We need the long half of an outside rafter for a tilting table of solar modules. Measure along the slope from the hinge axis, upward positive.

- Purlins cross it at -1820, -717 and +627 mm. Their seat plates are 115 mm long along the slope, with undersides 145 mm above the axis.
- A pivot block, 50 mm square and centred on the axis, carries it from below.
- Two hinge ears, 78 mm apart, rise 45 mm above the axis on either side of it.
- A splice plate with a 50 x 100 mm window covers its upper end at +910 mm.

A 27 m/s gust puts 17.5 kN on the table. The purlins overhang the outside rafters, so take half of that here, with 65% of it below the hinge, two thirds of that on the lowest purlin. The table stands in an open field for years. Each tracker has two, so 600 a year.

The neighbours set the height: the pivot block's top lies 25 mm above the axis and the purlin seats 145 mm, which leaves 120 mm. A width of 70 mm passes between the ears with 4 mm to spare on each side.

Below the hinge the load is 8.75 x 0.65 = 5.7 kN, at a mean distance of 1.45 m, or 8.3 kN m. A 120 x 70 x 4 hollow section has about 45 cm³, so it sees 184 MPa of the 355 that S355 allows.

It is sawn to 2805 mm. The lower end runs 75 mm past the last purlin's centre, so the tube runs under the seat plate's whole length. There are no holes: seats, pivot block and splice plate are welded on, and the section stays whole at the hinge, where it bends most. It is galvanised after welding, and the open tube lets the zinc run through.

The part in CadQuery (millimetres):

```python
"""Outer rafter."""

import cadquery as cq

RAFTER_W = 70
RAFTER_H = 120
RAFTER_WALL = 4
RAFTER_L = 3700
SPLICE_Y = 965
SPLICE_T = 10
LONG_RAFTER_L = RAFTER_L / 2 + SPLICE_Y - SPLICE_T


def box_section(w, h, wall, length):
    """EN 10219 hollow section."""
    outer = cq.Workplane("XZ").rect(w, h).extrude(length).edges("|Y").fillet(2 * wall)
    inner = (
        cq.Workplane("XZ")
        .rect(w - 2 * wall, h - 2 * wall)
        .extrude(length)
        .edges("|Y")
        .fillet(wall)
    )
    return outer.cut(inner)


def rafter_tube(length, wall=RAFTER_WALL):
    """From the splice plate along -y."""
    return box_section(RAFTER_W, RAFTER_H, wall, length)


result = rafter_tube(LONG_RAFTER_L)
```
